Four of these sit in each two-armed robot, 400 a year, and each holds the output bearing of a shoulder joint and fixes the joint in its link. Heights run back from the joint's seam. The bearing is a crossed roller type, 55 mm outside and 10 mm wide, with its front at 2.5 mm; its inner ring, 42.5 mm across, turns. A clamp ring presses it from behind through a 0.2 mm shim and must be centred in the same bore, by a spigot that reaches in 0.83 mm and has a 0.3 mm chamfer; that is 0.03 mm more than the room behind the shim, so that the ring grips before its face closes. The link has a 70 mm bore, is 82 mm outside and ends at 2.5 mm; from there to 9.5 mm a rubber band fills a groove 80 mm across, and under it, at 6 mm, are six holes for M2.5 screws and three for 4 mm pins, all 10 mm long and sunk 0.2 mm below the groove's floor. Six M4 screws on a 62.5 mm circle hold the motor stack behind, midway between the M2.5 screws, and reach forward to 6.8 mm. A turning flange, 82 mm across, begins 0.25 mm in front of the seam. The joint peaks at 120 N·m and the bearing sees up to 61 N·m of bending.

The ring needs a true bearing bore and strong threads in a thin wall, so it is turned from 7075-T6, then drilled and tapped.

The wall between the 55 mm bore and the 70 mm outside is 7.5 mm. The M4 threads sit in its middle with 1.75 mm on each side and grip for 6.7 mm. The bore is 11 mm deep, 1 mm more than the bearing, so the clamp ring's spigot enters. The bore's mouth chamfer is only 0.2 mm, which with the spigot's own leaves 0.83 − 0.2 − 0.3 = 0.33 mm of straight fit to centre the ring, and still 0.13 mm if each chamfer is cut 0.1 mm too large. A mouth chamfer of 0.4 mm, like the one outside, would leave 0.13 mm at best, and none with those errors. The clamp ring's designer is asked to keep the radius at the spigot's root to 0.2 mm, so that it clears the smaller chamfer. A lip 2.25 mm thick stops the outer ring; its 45.5 mm opening clears the turning inner ring by 1.5 mm.

The front collar is 82 mm across, flush with the link, and stops the housing against the link's end. It leaves 0.5 mm to the turning flange.

Pins take the torque: 120 N·m / (3 × 35 mm) = 1.1 kN each, or 55 MPa on seats 5.2 mm deep. They stand 15° from the nearest screws, which keeps metal between the holes.

CAD program (CadQuery, mm):

```python
"""Bearing housing large. Carries the crossed roller bearing; its collar stops the module in the link.

Z is the joint's axis, with 0 at the seam; the brief's heights run toward -Z.
"""

import math
import cadquery as cq

FIT = 0.02  # off the radius of a spigot or a bonded seat
PRESS = 0.015  # on the radius of a press fit
LEAD = 0.4  # lead-in chamfer
MOUTH = 0.2  # chamfer of the bearing bore's mouth, small so that the clamp ring's short spigot is centred
PITCH = {2: 0.4, 2.5: 0.45, 3: 0.5, 4: 0.7, 5: 0.8, 6: 1, 8: 1.25, 10: 1.5}  # ISO 261 coarse
SUNK_BY = 0.2
SEAM_GAP, COLLAR, BAND_WIDTH, BAND_THICK = 0.25, 2.5, 7, 1
RADIAL_SCREW, RADIAL_Z = 2.5, COLLAR + BAND_WIDTH / 2
BALL_WIDTH = 5
SEAL_WIDTH = 3
WINDING = 2.5
SHIELD_THICK = 3

across, link_across, screws, pin_angle = 70, 82, 6, 15
roller, cup, stator = (30, 55, 10), (50, 16), (56, 32, 20)
radial_length, ties = 10, (4, 50, 31.25)

# The levels of the joint's stack, worked out from the seam down
radius, skin = across / 2, link_across / 2
roller_top = -2.5
roller_end = roller_top - roller[2]
roller_pitch_r = (roller[0] + roller[1]) / 4
housing_end = roller_end - 1
spline_end = roller_end - cup[1]
nose = spline_end + 2.5
front_ball = nose - SEAL_WIDTH - 0.3
boss_end = front_ball - BALL_WIDTH
web_end = boss_end + WINDING
stator_top = web_end - 0.5
stator_end = stator_top - stator[2]
shield_top = stator_end - 1.5
shield_end = shield_top - SHIELD_THICK

SHEAR_PIN = 4  # radial dowels between the screws take a joint's torque into its link


def outline(*corners):
    """A closed outline of (r, z) corners; a third number chamfers that corner."""
    points = []
    for before, here, after in zip(corners[-1:] + corners[:-1], corners, corners[1:] + corners[:1]):
        if len(here) == 2:
            points.append(here)
            continue
        for other in (before, after):
            share = here[2] / math.dist(here[:2], other[:2])
            points.append((here[0] + (other[0] - here[0]) * share, here[1] + (other[1] - here[1]) * share))
    return points


def spaced(count, offset=0):
    return [360 * (k + offset) / count for k in range(count)]


def radial_hole(d, depth):
    """Room for a flat-ended hole that goes in from the module's radius along -X."""
    return cq.Workplane("YZ", origin=(radius + 0.01, 0, -RADIAL_Z)).circle(d / 2).extrude(-(depth + 0.01))


def drill(body, hole, angles):
    """Cuts the hole from the body at each angle about Z."""
    for angle in angles:
        body = body.cut(hole.rotate((0, 0, 0), (0, 0, 1), angle))
    return body


lip, seat = roller_pitch_r + 1.5, roller[1] / 2
profile = outline(
    (lip, -SEAM_GAP, 0.3), (skin, -SEAM_GAP, 0.3), (skin, -COLLAR, 0.3), (radius - FIT, -COLLAR), (radius - FIT, housing_end, LEAD),
    (seat, housing_end, MOUTH), (seat, roller_top), (lip, roller_top))
housing = cq.Workplane("XZ").polyline(profile).close().revolve(360, (0, 0), (0, 1))

# Tapped through the wall for the housing screws
wall = radius - seat
housing = drill(housing, radial_hole(RADIAL_SCREW, wall + 0.1), spaced(screws, 0.5))

# Reamed to a flat floor, on which the pin stands
radial_grip = radial_length + SUNK_BY - (skin - BAND_THICK - radius)  # how far a radial screw or shear pin goes into the module
housing = drill(housing, radial_hole(SHEAR_PIN - 2 * PRESS, radial_grip), [pin_angle + angle for angle in spaced(screws // 2)])

# Tapped from the rear face for the ties
tie_d = ties[0] - PITCH[ties[0]]
run_out = math.ceil(16 * PITCH[ties[0]]) / 10
tap_depth = ties[1] - (housing_end - shield_end) + run_out
tie_depth = tap_depth + run_out
tie_hole = (
    cq.Workplane("XZ", origin=(ties[2], 0, housing_end))
    .polyline([
        (0, -0.01), (ties[0] / 2, -0.01), (ties[0] / 2, tap_depth), (tie_d / 2, tap_depth),
        (tie_d / 2, tie_depth), (0, tie_depth + 0.3 * tie_d)])
    .close()
    .revolve(360, (0, 0), (0, 1))
)
result = drill(housing, tie_hole, spaced(screws))
```
